Three servo motors stand in a row on the back of a robot's forearm; this piece carries them. Heights are from the middle motor's axis, depths from the ledge that the piece rests on.

- Recess in the arm: 86 × 264 mm with 16 mm corners, its middle 11 mm up. M5 threads in the ledge at 37 mm either side, at heights 124, 34, -34 and -102.
- Motors: 70 mm square flange, 50 mm pilot, four M5 on a 70 mm circle, with bonded sealing washers under their heads. Each weighs 3.2 kg, centred 98 mm behind its flange, at up to 2.5 g.
- Motor faces: middle and upper (110 up) 18 mm behind the ledge, lower (87.5 down) 10 mm.
- Upper and lower motors slide 2 mm toward the middle and 1 mm away, to tension belts. Each is clamped into a loose threaded frame, 61 mm square with 4.5 mm corners and 5 mm thick.
- 48 mm pulleys enter with those motors.
- IP65; 1,000 a year.

Three motor seats, two of them sliding, have to be flat and sealed, so I mill the piece from 6061-T6 plate in two set-ups. It is 18 mm thick, and 10 mm under the lower motor. It drops into the recess with 0.1 mm of play a side, and flange sealant on the ledge closes that joint.

For the sliding motors, pilot hole and screw holes become slots with 3 mm of travel; at 50 mm wide they still pass the pulleys. From inside, a pocket 61.6 mm wide and 64 mm long lets the threaded frame travel but not turn. The web between frame and flange is 4 mm below and 10 mm above. The middle motor has a round pilot bore and threads in the plate itself.

Slots would let water in, so an O-ring groove, 2 mm wide and 1.15 mm deep, runs outside pilot and screws. It stays at least 1 mm inside the flange's edge at both ends of the slide. The plate's own screws are sunk, because the outer motors' flanges overlap four of their heads.

CAD program (build123d, mm):

```python
"""Motor plate. z is up, with the middle motor's axis at z = -26; the ledge is at x = -124, and the motors stand on the -x side."""

import math
from typing import NamedTuple
from build123d import *

PITCH = {3: 0.5, 4: 0.7, 5: 0.8, 6: 1, 8: 1.25, 10: 1.5, 12: 1.75, 16: 2}  # ISO 261, coarse
CLEARANCE = {3: 3.4, 4: 4.5, 5: 5.5, 6: 6.6, 8: 9, 10: 11, 12: 13.5}  # ISO 273, medium
CAP_HEAD = {3: (5.5, 2.5), 4: (7, 3), 5: (8.5, 4), 6: (10, 5), 8: (13, 6), 10: (16, 8), 12: (18, 10), 16: (24, 14)}  # ISO 4762: head, key
AXES = {"x": Vector(1, 0, 0), "y": Vector(0, 1, 0), "z": Vector(0, 0, 1)}


def facing(way, x=0.0, y=0.0, z=0.0):
    """The plane through a point that looks along "+x", "-y" and so on."""
    return Plane((x, y, z), x_dir=AXES["y" if way[1] == "x" else "x"], z_dir=AXES[way[1]] * (1 if way[0] == "+" else -1))


def polar(radius, angle):
    return radius * math.cos(math.radians(angle)), radius * math.sin(math.radians(angle))


def circle_of(count, pitch_d, first=0.0):
    return [polar(pitch_d / 2, first + 360 * k / count) for k in range(count)]


def grid(xs, ys):
    return [(x, y) for x in xs for y in ys]


class Bore(NamedTuple):
    """A stepped seat under a plane: (d, depth) from the mouth inward, each with a lead-in."""
    plane: Plane
    steps: list
    through: bool = True
    lead: float = 0.5


class Holes(NamedTuple):
    """Holes under a plane; kind is drill, ream or tap. sunk is a counterbore (d, depth), cone a countersink's diameter."""
    plane: Plane
    points: list
    d: float
    depth: float
    kind: str = "drill"
    through: bool = True
    sunk: tuple = ()
    cone: float = 0
    fine: float = 0

    @property
    def pitch(self):
        return self.fine or PITCH[self.d]

    @property
    def drilled_depth(self):
        return self.depth + (0 if self.through or self.kind == "drill" else 3 * self.pitch if self.kind == "tap" else 1.2)


class Notch(NamedTuple):
    """A 90 degree V along a plane's x, as a pointed cutter leaves it. A dial gauge finds its bottom to 0.02 mm."""
    plane: Plane
    length: float = 5
    depth: float = 1


class Bolts(NamedTuple):
    """A set of screws. The plane is the face that they are threaded into; grip is what lies between it and their heads or washers."""
    size: int
    length: float
    plane: Plane
    points: list
    grip: float
    standard: str = "ISO4762"
    washer: tuple = (0, 0, 0)  # bore, outside, thickness

    @property
    def under_head(self):
        return self.grip + self.washer[2]

    def tapped(self, wall=0):
        """Their threads: through a wall of that thickness, or blind."""
        return Holes(self.plane, self.points, self.size, wall or math.ceil(self.length - self.under_head + 2 * PITCH[self.size]), "tap", bool(wall))

    def passing(self, plane, wall, sunk=0):
        """Their clearance holes in a clamped piece, from the heads' side."""
        return Holes(plane, self.points, CLEARANCE[self.size], wall, sunk=(CAP_HEAD[self.size][0] + 1, sunk) if sunk else (),
                     cone=2.24 * self.size if self.standard == "ISO10642" else 0)


class Servo(NamedTuple):
    """A housed servo motor with brake and resolver. Sockets are (middle of the mouth, way out), power first."""
    square: float
    length: float
    notch: float
    flange: tuple  # square, across corners, thickness
    pilot: float
    bolt_circle: float
    bolt: int
    shaft: tuple  # d, length
    seams: tuple
    knob: list
    sockets: list
    collar: tuple = ()  # a second plate over the flange: square, across corners, top
    key: tuple = ()  # on a short shaft: middle, length


FOREARM_DROP = 26
ARM_BACK = -142
ARM_STEP = 8
ARM_STEP_Z = -70
MOTOR_PLATE_SEAT = -124
MOTOR_PLATE_SIZE = (86, 264)
MOTOR_PLATE_Z = -15
WRIST_MOTOR = Servo(70, 197, 16, (70, 88, 6), 50, 70, 5, (11, 30), (85, 135, 170), [], [((-47, 13, 165), "-z"), ((-47, -13, 165), "-z")])
A5_BELT_SPAN = 110
A4_BELT_SPAN = 87.5
MOTOR_PLATE_PLAY = 0.2
WRIST_MOTOR_FACES = [facing("-x", ARM_BACK + step, 0, up - FOREARM_DROP) for step, up in ((ARM_STEP, -A4_BELT_SPAN), (0, A5_BELT_SPAN), (0, 0))]  # lower (A4), upper (A5) and middle (A6) motor
MOTOR_SLIDE, MOTOR_INWARD = (2, 1), (-1, 1)  # toward the middle motor's axis to take the belt, and away; the way to that axis along each face's y
MOTOR_WEBS, NUT_FRAME = (4, 10, 0), (61, 50, 5)  # the frame: square, bore, thickness
FLANGE_GROOVE, FLANGE_LAND = (2, 1.15), 1  # an O-ring runs round pilot and screw slots, and stays under the flange wherever it slides
WRIST_MOTOR_SCREWS = [Bolts(5, length, face.offset(-web), circle_of(4, WRIST_MOTOR.bolt_circle, 45), WRIST_MOTOR.flange[2] + web, washer=(5.7, 10, 1))
                      for face, web, length in zip(WRIST_MOTOR_FACES, MOTOR_WEBS, (16, 22, 16))]
MOTOR_PLATE_SCREWS = Bolts(5, 12, facing("-x", MOTOR_PLATE_SEAT), grid((-37, 37), (-98, -8, 60, 128)), 4.5)
MOTOR_PLATE_CUTS = [
    Bore(WRIST_MOTOR_FACES[2], [(WRIST_MOTOR.pilot, MOTOR_PLATE_SEAT - ARM_BACK)]), WRIST_MOTOR_SCREWS[2].tapped(MOTOR_PLATE_SEAT - ARM_BACK),
    *[MOTOR_PLATE_SCREWS._replace(points=[p for p in MOTOR_PLATE_SCREWS.points if (-p[1] < ARM_STEP_Z) == bool(step)])
      .passing(facing("-x", ARM_BACK + step), 18 - step, 18 - step - MOTOR_PLATE_SCREWS.grip) for step in (0, ARM_STEP)]]


def outline(corners):
    """A closed sketch. A third number rounds a corner; a list of two points is an arc, a longer one a spline."""
    last, edges = corners[0][:2], []
    for corner in [*corners[1:], last]:
        if isinstance(corner, list):
            edges.append(Edge.make_three_point_arc(last, *corner) if len(corner) == 2 else Edge.make_spline([last, *corner]))
        elif math.dist(last, corner[:2]) > 1e-6:
            edges.append(Edge.make_line(last, corner[:2]))
        last = corner[-1] if isinstance(corner, list) else corner[:2]
    with BuildSketch() as sketch:
        add(Face(Wire(edges)))
        for x, y, radius in (c for c in corners if isinstance(c, tuple) and len(c) == 3):
            fillet(sketch.vertices().sort_by_distance((x, y, 0))[0], radius)
    return sketch.sketch


def oblong(width, height, radius=0.0, at=(0, 0), turn=0.0):
    with BuildSketch() as sketch:
        with Locations(at):
            if radius:
                RectangleRounded(width, height, radius, rotation=turn)
            else:
                Rectangle(width, height, rotation=turn)
    return sketch.sketch


def slab(sketch, start, end, plane=Plane.XY, mode=Mode.ADD):
    """Extrudes a sketch between two heights over a plane."""
    extrude(plane.offset(start) * sketch, end - start, dir=plane.z_dir, mode=mode)


def spun(corners, plane=Plane.XY, mode=Mode.ADD):
    """Revolves an (r, z) outline about a plane's normal."""
    revolve(plane.location * Plane.XZ.location * outline(corners), Axis(plane.origin, plane.z_dir), mode=mode)


def machine(cuts):
    """Cuts seats, notches and holes."""
    down = dict(align=(Align.CENTER, Align.CENTER, Align.MAX), mode=Mode.SUBTRACT)
    for cut in cuts:
        if isinstance(cut, Bore):
            corners, top = [(0, 0)], 0
            for d, depth in cut.steps:
                corners += [(d / 2 + cut.lead, -top), (d / 2, -top - cut.lead), (d / 2, -depth)]
                top = depth
            spun([*corners, (0, -top)], cut.plane, Mode.SUBTRACT)
            continue
        if isinstance(cut, Notch):
            vee = outline([(0, -cut.depth), (cut.depth, 0), (-cut.depth, 0)])
            slab(vee, -cut.length / 2, cut.length / 2, Plane(cut.plane.location * Plane.YZ.location), Mode.SUBTRACT)
            with Locations(*[cut.plane.location * Pos(side * cut.length / 2, 0) for side in (-1, 1)]):
                Cone(0, cut.depth, cut.depth, **down)
            continue
        with Locations(*[cut.plane.location * Pos(*point) for point in cut.points]):
            Cylinder(cut.d / 2, cut.depth, **down)
            if cut.drilled_depth > cut.depth:
                Cylinder((cut.d - (cut.pitch if cut.kind == "tap" else 0.2)) / 2, cut.drilled_depth, **down)
            if cut.sunk:
                Cylinder(cut.sunk[0] / 2, cut.sunk[1], **down)
            if cut.cone:
                Cone(cut.d / 2, cut.cone / 2, (cut.cone - cut.d) / 2, **down)


def motor_plate_outline(play=0.0):
    return oblong(MOTOR_PLATE_SIZE[0] - play, MOTOR_PLATE_SIZE[1] - play, 16, (0, MOTOR_PLATE_Z))


def slide_middle(inward):
    return inward * (MOTOR_SLIDE[0] - MOTOR_SLIDE[1]) / 2


def sliding(inward, d, points=((0, 0),)):
    """Slots that let a pilot or screws move with a belt motor."""
    with BuildSketch() as slots:
        with Locations(*[(x, y + slide_middle(inward)) for x, y in points]):
            SlotCenterToCenter(sum(MOTOR_SLIDE), d, rotation=90)
    return slots.sketch


def nut_frame_pocket(inward):
    return oblong(NUT_FRAME[0] + 0.6, NUT_FRAME[0] + sum(MOTOR_SLIDE), 4.5, (0, slide_middle(inward)))


def flange_ring_line(inward, wider=0.0):
    """The middle line of the O-ring under a wrist motor's flange, or an outline so far outside it."""
    span, radius = 2 * WRIST_MOTOR_SCREWS[0].points[0][0], CLEARANCE[WRIST_MOTOR.bolt] / 2 + FLANGE_LAND + FLANGE_GROOVE[0] / 2 + wider
    return oblong(span + 2 * radius, span + 2 * radius + sum(MOTOR_SLIDE), radius, (0, slide_middle(inward)))


with BuildPart() as plate:
    slab(motor_plate_outline(MOTOR_PLATE_PLAY), ARM_BACK, MOTOR_PLATE_SEAT, Plane.YZ)
    slab(oblong(200, 200, at=(0, ARM_STEP_Z - 100)), ARM_BACK, ARM_BACK + ARM_STEP, Plane.YZ, Mode.SUBTRACT)
    for face, bolts, inward in zip(WRIST_MOTOR_FACES, WRIST_MOTOR_SCREWS, MOTOR_INWARD):
        slab(sliding(inward, WRIST_MOTOR.pilot) + sliding(inward, CLEARANCE[bolts.size], bolts.points), ARM_BACK - MOTOR_PLATE_SEAT, 0, face, Mode.SUBTRACT)
        slab(nut_frame_pocket(inward), ARM_BACK - MOTOR_PLATE_SEAT, 0, bolts.plane, Mode.SUBTRACT)
    for face, inward in zip(WRIST_MOTOR_FACES, (*MOTOR_INWARD, 0)):
        slab(flange_ring_line(inward, FLANGE_GROOVE[0] / 2) - flange_ring_line(inward, -FLANGE_GROOVE[0] / 2), -FLANGE_GROOVE[1], 0, face, Mode.SUBTRACT)
    machine(MOTOR_PLATE_CUTS)

result = plate.part
```
